Along the back of an aircraft's centre wing, a straight member has to hold the two skins apart and give the ribs and a screw plate something to be glued to. It fits between end ribs 1,292 mm apart, with its aft face 336.5 mm behind the leading edge, where the skins' inner faces are about 23 mm apart and the upper one falls aft at about 15°; ribs butt against its front at 80, 123, 220, 310, 400 and 512.5 mm to each side of the middle, and the plate behind it brings about 500 N up or down at 70 mm to each side. The wing's bending at 4 g stretches or shortens it by about 0.1 %, and one is needed for each of 150 aircraft a year.

This is nearly a plain stick, so it should be cut from stock and need no further work but a bevel along its top. Spruce is light, straight-grained and easy to glue. At 0.1 % of strain it carries about 10 MPa, far below what it can take.

A width of 8 mm gives the ribs, the plate and both skins enough to glue to. The height is 23.1 mm at the aft face, to match the gap there. The upper skin rises by 8 mm x tan 15.4° = 2.2 mm towards the front face, so a square top would meet it only along the aft edge and not hold it properly. The stick is therefore 25.3 mm high at the front face, with its top planed down to 23.1 mm at the aft face. The length is 1,291.8 mm, which leaves 0.1 mm for glue at each end.

The plate's load acts only 10 mm inboard of the nearest rib. It bends the stick by 500 N x 10 mm, and with a section modulus of 719 mm³ that is 7 MPa. No holes or notches weaken it.

The model, in FreeCAD:

```python
"""Centre rear spar: x along the span, y aft, z up, from the middle of its length and width, halfway up its aft face. That face, y = 4, lies 336.5 mm behind the leading edge."""

import math
import FreeCAD as App
import Part
from FreeCAD import Vector

SEAM = 0.15  # bond line between two skins
GLUE = 0.1  # bond line round a rib or frame
PLY = 4
CHORD = 410
JOINT_X = 650
SKIN = 1.2  # on the centre wing, which the booms twist, its grain runs at 45 degrees
UPPER_ARCS = ((10, 52), (750, 1), (60, 12), (140, 11), (324, 14), (656, 10))  # from the leading edge; one more arc runs to the trailing edge
LOWER_ARCS = ((600, 4), (170, 7), (40, 6), (750, 1), (7, 72))  # from the flat underside forward
EDGE_THICK = 2.5
AILERON_Y = 340
REAR_SPAR = 8
HINGE_GAP = 3.5


def sin(degrees):
    return math.sin(math.radians(degrees))


def cos(degrees):
    return math.cos(math.radians(degrees))


def tangent_arcs(start, heading, turns):
    """Arcs that turn clockwise one after the other, each as (centre, radius, first heading, last heading)."""
    arcs, at = [], start
    for radius, turn in turns:
        arcs.append((at - Vector(-sin(heading), cos(heading), 0) * radius, radius, heading, heading - turn))
        at, heading = on_arc(arcs[-1], 1), heading - turn
    return arcs


def on_arc(arc, share, inset=0):
    centre, radius, first, last = arc
    heading = first + (last - first) * share
    return centre + Vector(-sin(heading), cos(heading), 0) * (radius - inset)


NOSE = on_arc(tangent_arcs(Vector(0, 0, 0), 180, LOWER_ARCS)[-1], 1)  # the leading edge, seen from where the underside turns flat


def wing_arcs(chord, upper):
    """One side of the aerofoil; a smaller chord shrinks it towards the trailing edge."""
    if upper:
        arcs = tangent_arcs(Vector(0, NOSE.y + SEAM, 0), 90, UPPER_ARCS)
        rest = Vector(CHORD, EDGE_THICK, 0) - on_arc(arcs[-1], 1)
        turn = 2 * (arcs[-1][3] - math.degrees(math.atan2(rest.y, rest.x)))
        arcs += tangent_arcs(on_arc(arcs[-1], 1), arcs[-1][3], [(rest.Length / 2 / sin(turn / 2), turn)])
    else:
        arcs = tangent_arcs(Vector(-NOSE.x, 0, 0), 180, LOWER_ARCS)
    edge, share = Vector(CHORD, 0, 0), chord / CHORD
    return [(edge + (centre - edge) * share, radius * share, first, last) for centre, radius, first, last in arcs]


def wing_z(chord, y, inset=SKIN + GLUE):
    """Height of the upper side at y, inset from the skin."""
    centre, radius, *_ = next(arc for arc in wing_arcs(chord, True) if on_arc(arc, 1, inset).x >= y)
    return centre.y + math.sqrt((radius - inset) ** 2 - (y - centre.x) ** 2)


WING_END = AILERON_Y - HINGE_GAP
FLOOR = SKIN + GLUE / 2  # where spars and plates lie on the lower skin
CENTRE_HALF = JOINT_X - PLY - GLUE
CENTRE_REAR_H = round(wing_z(CHORD, WING_END) - FLOOR - 0.05, 1)
length = 2 * CENTRE_HALF
width = REAR_SPAR
height = CENTRE_REAR_H  # at the aft face
front_height = round(height + wing_z(CHORD, WING_END - width) - wing_z(CHORD, WING_END), 1)  # the top is bevelled to lie along the upper skin

profile = Part.makePolygon([
    Vector(-length / 2, -width / 2, -height / 2),
    Vector(-length / 2, width / 2, -height / 2),
    Vector(-length / 2, width / 2, height / 2),
    Vector(-length / 2, -width / 2, front_height - height / 2),
    Vector(-length / 2, -width / 2, -height / 2),
])
stock = Part.Face(profile).extrude(Vector(length, 0, 0))

result = stock
Part.show(result)
```
